- Four of these hold the long boom of a sheet gripper at a fixed distance below the block that joins it to a robot.
- Distance from the block's flat underside to the boom's flat top: 126 mm.
- Positions: the corners of a rectangle of 84 × 48 mm.
- At each corner the block has an M10 thread and the boom an 11 mm hole right through. One long screw runs from below the boom into the block and pulls the stack together with about 10 kN.
- Boom, cups and sheet weigh about 35 kg and are shaken sideways with up to 1.5 g.
- Every kilogram here comes off the robot's payload.
- 1,200 a year, in oil mist.

The screw holds the stack together, and the post only has to stand between two flat faces without yielding. So it is a plain tube, 126 mm long, with an 11 mm bore for the M10 screw.

At 22 mm outside its section is π/4 × (22² − 11²) = 285 mm². The screw's 10 kN makes 35 MPa, far below what 6061-T6 bears. The width is there for the end faces, which keep the boom from rocking. Sideways shaking is 35 × 9.81 × 1.5 = 515 N over four posts, and the clamping force keeps all the faces shut.

Aluminium keeps the weight down to about 0.1 kg each and needs no coating in oil mist. Thick-walled tube only has to be sawn. The four lengths must match, or the boom sits crooked.

The model, in CadQuery:

```python
"""Post, about its own axis. z = 0 is the robot's flange face, 204 mm above the block's underside; z points up."""

import cadquery as cq

BLOCK_UNDER = -204
BOOM_TOP = -330

result = (
    cq.Workplane("XY")
    .workplane(offset=BOOM_TOP)
    .circle(22 / 2)
    .circle(11 / 2)
    .extrude(BLOCK_UNDER - BOOM_TOP)
)
```
